Please design the floor of a pocket bait box. Four bamboo walls are glued on top of it. Taking the middle of the floor as datum, the two side walls are 90 mm long and 5.5 mm thick, with outer faces 25 mm either side of the centre line and grain lengthwise. The two end walls fit between them. They are 39 mm long and 5.5 mm thick, with outer faces 45 mm from the middle and grain across the box.

The outside of the floor should finish flush with the walls. The side walls and the rear wall are 45 mm high, the front wall is 39.3 mm, and the whole box may be 55 mm. The floor carries 150 g of damp soil and worms, goes in and out of damp air, and may weigh up to 20 g. Nothing on it may taint live bait. We need 20,000 a year, and the box is cheap, so keep the work per piece low.

The load is only 1.5 N, so damp and cost decide this part. It is a plain bamboo panel of 90 x 50 x 4 mm, crosscut from strip as wide as the box, with no other machining. At 0.7 g/cm³ it weighs 12.6 g.

The grain runs lengthwise. The long seams under the side walls then join boards that swell alike. Only the 39 mm seams under the end walls cross the grain, where 1% of swelling is 0.4 mm. With the grain across the box, the mismatch would run along the 90 mm sides and reach 0.9 mm.

The top face stays flat, with sharp edges, so that the walls seat fully on the glue. The lower edges and upright corners are eased to 0.4 mm when the glued box is sanded. The board is left bare for the bait.

CAD program (CadQuery, mm):

```python
"""Bottom. Full-size panel under all four walls, grain along x."""

import cadquery as cq

LENGTH = 90
WIDTH = 50
BOTTOM = 4
EDGE_RADIUS = 0.4  # the outer edges are eased when the glued box is sanded flush

bottom = (
    cq.Workplane("XY")
    .rect(LENGTH, WIDTH)
    .extrude(BOTTOM)
    # Eased corners and lower edges
    .edges("|Z or <Z")
    .fillet(EDGE_RADIUS)
)

result = bottom
```
